Between two links of the robot's arm is an open groove, 8 mm wide, with a Ø114.4 floor. The links on either side are Ø118 and about 117 mm. Screw heads lie in the floor, from 0.4 to 7.4 mm from one side.

A greased rubber ring, 4.5 mm wide when free, fills the half next to the turning joint and must be squeezed by 0.5 mm. Your ring fills the other half, backs the rubber and helps to hide the screws.

It goes on when the arm is already joined at both ends, and must come off again for service. If the rubber sticks to the joint, it should slip on your ring without tearing. Three per robot, 300 a year.

PTFE is the natural choice: rubber slides on it, grease does not harm it, and it bends far without breaking.

The rubber should end up 4 mm wide, so this ring takes the other 4 mm of the groove. It is 1.45 mm thick, Ø114.5 inside and Ø117.4 outside. That gives 0.05 mm of play on the floor and keeps it just below the larger link.

A closed ring could not be fitted once the arm is joined. This one is cut through once, with a 1.5 mm slit, so it can be twisted open, passed round the arm and sprung into the groove. The thin section makes that possible by hand.

It is turned and bored from PTFE tube, parted off, then slit. No mould is needed for 300 a year.

The model, in build123d:

```python
"""Large slide ring."""

from types import SimpleNamespace
from build123d import *

LEAD_IN = 0.5  # chamfer on seats, spigots and bores
RING, RING_T = 4, 1.5  # section of a slide ring; with the seal ring beside it, it hides the radial screws
RING_SLIT = 1.5  # a slide ring is cut through once, to spring over the lip
LARGE = SimpleNamespace(
    name="Large", r=59, wall=4, mouth=62, neck=66, blend=5, parting=39, cap_top=69, cap_tilt=6, cap_crown=600, cap_edge=7,
    cap_screw=3, cap_screws=(45, 135, 225, 315), boss_r=51.5, boss=4.4,
    cup_r=54.6, lip_r=57.2, seal_ring_t=2.5, spigot_r=51.5, spigot=11, neck_bore=44, radials=20, radial_length=12,
    cup_floor=-58, output=-52, cup_screw=4, cup_screw_length=12, cup_screw_r=38.5, cup_screws=16,
    gear_r=55, race_r=43.5, spline_r=32, ring_low=-40, gear_back=-18, gear_screw=4, gear_screw_length=35, gear_screw_r=51, gear_screws=12, wave=(-48, -39),
    shoulder=(-14, -4), can_r=45.5, can_end=14, stator_r=39, stator_bore=24, stator=(-16, 10), rotor=(-13, 7),
    bearing=(25, 37, 7), bearing_inner_r=14.4, bearing_z=(-24, 14), wave_spring=(0.4, 65), seal=(25, 32, 4), shaft_r=14, shaft_end_r=11, shaft_bore=8,
    nose_seal=(20, 26, 4), tube_bush=(17, 8), tube_r=7.5, tube_bore=6,
    plate_top=21, plate_screw=3, plate_screw_length=12, post_r=39, lead_r=31, lead_slot=(18, 8),
    star=(30, 32), star_root=21, star_tip=24, clutch_r=9.5, nut_flats=27, spring=(40, 20.4, 1), spring_free=2.3, spring_fitted=1.8, springs=1,
    track_r=21.5, disc_top=37.6, magnet=(38.5, 43.5), magnet_r=14.5, head_r=11.25, board=46, board_r=44,
    solenoid=(19, 20), plunger=(8, 12), pin_r=2, pin_stroke=2.5, pull=5, pin_spring=2, solenoid_screw=(2.5, 6, 7),  # screws: thread, length, distance from the pin
    brake_block=(6, 34, 14), block_screw=(3, 20, 13), brake_socket_at=(34, 12),
    core=2.8, pair=2, core_pitch=2.8, plug=5,  # bus cores of 2.5 mm2, the data pair, and the plug on each
    bus_socket=(13, 16, 11), bus_in_r=18, bus_out_r=34, motor_lead=4, motor_socket=(7, 13, 9), bus_pin=3, motor_pin=1.6, bus_amps=(30, 60),
    rated=120, peak=150,  # what the motor gives; the size 25 reducer, 34 long, bears 140 on average, 204 repeatedly and 369 in a stop, its output bearing 258
)
UPWARD = (Align.CENTER, Align.CENTER, Align.MIN)


def profile(*points, broken=LEAD_IN):
    """Half the section of a round piece, as (radius, z), with its outer edges chamfered."""
    turn = lambda a, b, c: (b[0] - a[0]) * (c[1] - b[1]) - (b[1] - a[1]) * (c[0] - b[0])
    if sum(turn(points[0], a, b) for a, b in zip(points[1:], points[2:])) < 0:
        points = points[::-1]
    outline = []
    for before, corner, after in zip(points[-1:] + points[:-1], points, points[1:] + points[:1]):
        legs = [Vector(before) - Vector(corner), Vector(after) - Vector(corner)]
        square = abs(legs[0].dot(legs[1])) < 1e-6 and turn(before, corner, after) > 0
        if broken and square and corner[0] > 0 and min(leg.length for leg in legs) > 2.2 * broken:
            outline += [tuple(Vector(corner) + leg.normalized() * broken)[:2] for leg in legs]
        else:
            outline.append(corner)
    with BuildSketch(Plane.XZ) as section:
        Polygon(*outline)
    return section.sketch


def sleeve(inner, outer, low, high, broken=LEAD_IN):
    return profile((inner, low), (outer, low), (outer, high), (inner, high), broken=broken)


j = LARGE

with BuildPart() as ring:
    revolve(sleeve(j.lip_r + 0.05, j.lip_r + RING_T, 0, RING, broken=0), Axis.Z)
    with Locations((-j.lip_r, 0)):
        Box(4 * RING_T, RING_SLIT, RING, align=UPWARD, mode=Mode.SUBTRACT)

result = ring.part
```
